- Middle gear of a three-gear train in a robot's wrist. It bridges the gap between a small driving pinion and a large driven gear.
- Pinion: module 2, 24 teeth, centre 61 mm away. Driven gear: module 2, 64 teeth, centre 101 mm away on the opposite side. All teeth are straight, at 20°.
- Heights are from the floor of the gear case. Both mating gears run from 2 to 20 mm, and the lid is at 22. The pocket is 86 mm wide.
- It turns on a ball bearing 20 × 47 × 14, which stands on a fixed pin from 3 to 17 mm.
- Peak tooth force 2.9 kN, in both directions, at up to about 970 rpm. The room is filled with grease.
- It must not wander along the bearing.
- 300 a year.

The two centre distances leave one answer: 61 - 24 = 37 teeth, and 101 - 64 = 37, at module 2. That makes it 78 mm across the tips.

Every tooth is loaded on both flanks in each turn, so I use 16MnCr5, hobbed and case-hardened. The bore is ground after hardening, which puts right the distortion where the bearing sits. It is 46.99 mm, for a light press on the outer ring.

The face is 20 mm wide, 1 mm beyond its mates at each side, so small errors of height cost no contact. It also leaves 1 mm to floor and lid.

To keep it from wandering, a 2 mm lip with a 41 mm hole holds one side of the bearing, and a groove for a 47 mm circlip holds the other. The groove is 49.5 mm across and the tooth roots 69, so nearly 10 mm of rim remains.

The model, in CadQuery:

```python
"""Idler. z = 0 is its underside, with the lip, 1 mm above the floor of the gear case."""

import math
import cadquery as cq


def polar(r, angle):
    return r * math.cos(math.radians(angle)), r * math.sin(math.radians(angle))


def housed(outside):
    """The bore that grips a bearing's outer ring."""
    return outside - TIGHT


TIGHT = 0.01
BACKLASH = 0.06
BEARING_OUTSIDE, BEARING_WIDTH = 47, 14  # 6204
MODULE, TEETH, WIDTH = 2, 37, 20
IDLER_LIP = 2
BORE_GROOVE = (49.5, 1.85)
EDGE = 0.5


def tooth_gap():
    """The gap between two 20 degree involute teeth, of which the first points along +x."""
    pitch = MODULE * TEETH / 2
    base, root, tip = pitch * math.cos(math.radians(20)), pitch - 1.25 * MODULE, pitch + 1.25 * MODULE
    thinning = BACKLASH * MODULE / 2

    def involute(r):
        angle = math.acos(min(base / r, 1))
        return math.tan(angle) - angle

    def half(r):
        return math.degrees((math.pi * MODULE / 2 - thinning) / (2 * pitch) + involute(pitch) - involute(r))

    low, flare = max(base, root + 0.3 * MODULE), math.degrees(0.15 * MODULE / root)
    radii = [low + (tip - low) * k / 5 for k in range(6)]
    flank = [(root, half(root) + flare)] + [(r, half(r)) for r in radii]
    left = [polar(r, a) for r, a in flank]
    right = [polar(r, 360 / TEETH - a) for r, a in flank]
    return (
        cq.Workplane("XY")
        .moveTo(*left[0])
        .lineTo(*left[1])
        .spline(left[2:], includeCurrent=True)
        .lineTo(*right[-1])
        .spline(right[-2:0:-1], includeCurrent=True)
        .lineTo(*right[0])
        .close()
        .extrude(WIDTH)
    )


tip_r = MODULE * (TEETH + 2) / 2
lip_r = 41 / 2
bore_r = housed(BEARING_OUTSIDE) / 2
groove_r = BORE_GROOVE[0] / 2
groove_z = IDLER_LIP + BEARING_WIDTH

blank = (
    cq.Workplane("XZ")
    .polyline([
        (tip_r - EDGE, 0),
        (tip_r, EDGE),
        (tip_r, WIDTH - EDGE),
        (tip_r - EDGE, WIDTH),
        (bore_r + EDGE, WIDTH),
        (bore_r, WIDTH - EDGE),
        (bore_r, groove_z + BORE_GROOVE[1]),
        (groove_r, groove_z + BORE_GROOVE[1]),
        (groove_r, groove_z),
        (bore_r, groove_z),
        (bore_r, IDLER_LIP),
        (lip_r + EDGE, IDLER_LIP),
        (lip_r, IDLER_LIP - EDGE),
        (lip_r, EDGE),
        (lip_r + EDGE, 0),
    ])
    .close()
    .revolve(360, (0, 0, 0), (0, 1, 0))
)

cutter = tooth_gap().val()
gaps = cq.Workplane("XY").polarArray(0, 0, 360, TEETH).eachpoint(lambda loc: cutter.moved(loc))

result = blank.cut(gaps)
```
